- The fixed plate of a rotary water valve: a disc turning on it sends water to a main outlet or to a side jet.
- Datum: the running face; downstream positive (mm). Angles about the axis.
- Disc: 76.5 across, one turn in about 3 minutes, driven by an impeller through 4096 to 1. The small acetal gears (module 0.6, 2.5 wide) bear very little torque. It has windows from radius 7 to 24 and a blank of 80° that must shut the main outlet. A further window, at radius 27 to 36, serves the jet.
- Outlet case, in ASA: seat 78.1 across and 2.5 deep. Six ribs back the plate from radius 14 outward, at 0, 45, 135, 180, 225 and 315°.
- Jet tube: 10.6 bore, radius 31.5, at 90°. A locating rib, 3 wide and 1 high, is at 90° on the seat's wall.
- Centre pin: 3 across, ending at +2.5.
- Up to 430 N of water pressure; 69 L/min through the main outlet.
- 40,000 a year.

The disc's gears bear little torque, so the water must not press it hard onto the plate. Most of the running face is sunk 0.5 mm, leaving narrow lands round the port, the jet hole, the centre and the rim. Water enters the sunk parts through the disc's windows and balances most of the pressure on it; a smaller rubbing area alone would not lessen the friction.

The main port spans 66° from radius 7 to 24: 304 mm², or 3.8 m/s at full flow. The disc's 80° blank overlaps it by 7° on each side. At 270° it lies between two ribs of the case. The jet hole is 10 mm across.

The plate is only 2.5 mm thick because the case's ribs carry the 430 N. It is ASA, so it can be cemented in. A notch of 3.2 × 1.1 mm fits the locating rib and puts the jet hole on its tube. A cap 7 mm across and 2 mm high closes the pin's hole, keeps the pin from creeping out and stops a leak along it. One side of the mould forms the running face and all the holes, so they stay in register.

CAD program (CadQuery, mm):

```python
"""Valve port plate. Its running face is relieved, so that the water presses the disc only onto narrow lands.

z points downstream; the running face, the brief's datum, lies at z = -5.5.
"""

import math
import cadquery as cq

DRAFT = 1
PIN_D = 3
PLATE_D = 78
PLATE_Z = -5.5
PLATE_T = 2.5
BACKUP_JET_R = 31.5
BACKUP_JET_D = 10
MAIN_PORT = (7, 24, 66)
PLATE_KEY_W = 3
PLATE_KEY_H = 1
PORT_LAND = 2.5
PORT_RELIEF = 0.5
PIN_CAP_H = 2


def tan(degrees):
    return math.tan(math.radians(degrees))


def spin(profile, arc=360):
    """Revolves a (radius, height) outline about the z axis."""
    return cq.Workplane("XZ").polyline(profile).close().revolve(arc, (0, 0, 0), (0, 1, 0))


PLATE_TOP = PLATE_Z + PLATE_T


def plate_key(root, tip, play=0):
    """The rib in the outlet case that turns the port plate's hole onto the back-up jet; with play, the plate's notch for it."""
    low = PLATE_D / 2 - PLATE_KEY_H - play
    return (
        cq.Workplane("XY", origin=(0, low, tip))
        .box(PLATE_KEY_W + 2 * play, PLATE_D / 2 + 1 - low, root - tip, centered=(True, False, False))
    )


def sector(r0, r1, middle, span, z0, z1):
    return spin([(r0, z0), (r1, z0), (r1, z1), (r0, z1)], span).rotate((0, 0, 0), (0, 0, 1), middle - span / 2)


inner, outer, span = MAIN_PORT
cap_r = (PIN_D + 4) / 2

plate = spin([
    (0, PLATE_Z),
    (PLATE_D / 2, PLATE_Z),
    (PLATE_D / 2 - PLATE_T * tan(DRAFT), PLATE_TOP),
    (cap_r, PLATE_TOP),  # it stops the centre pin
    (cap_r - PIN_CAP_H * tan(2), PLATE_TOP + PIN_CAP_H),
    (0, PLATE_TOP + PIN_CAP_H),
])
backup_jet = (
    cq.Workplane("XY", origin=(0, BACKUP_JET_R, PLATE_Z - 1))
    .circle(BACKUP_JET_D / 2)
    .extrude(PLATE_T + 2)
)
pin_hole = spin([
    (0, PLATE_Z - 1),
    (PIN_D / 2 + 0.9, PLATE_Z - 1),
    (PIN_D / 2 + 0.05, PLATE_Z + 0.6),
    (PIN_D / 2 + 0.05, PLATE_TOP + 0.2),
    (0, PLATE_TOP + 0.2),
])

result = (
    plate
    .cut(sector(inner, outer, 270, span, PLATE_Z - 1, PLATE_TOP + 1))
    .cut(sector(inner, outer - PORT_LAND / 2, 90, 340 - span, PLATE_Z - 1, PLATE_Z + PORT_RELIEF))
    .cut(sector(outer + PORT_LAND, PLATE_D / 2 - 2, 270, 332, PLATE_Z - 1, PLATE_Z + PORT_RELIEF))
    .cut(backup_jet)
    .cut(plate_key(PLATE_TOP, PLATE_Z, 0.1))
    .cut(pin_hole)
)
```
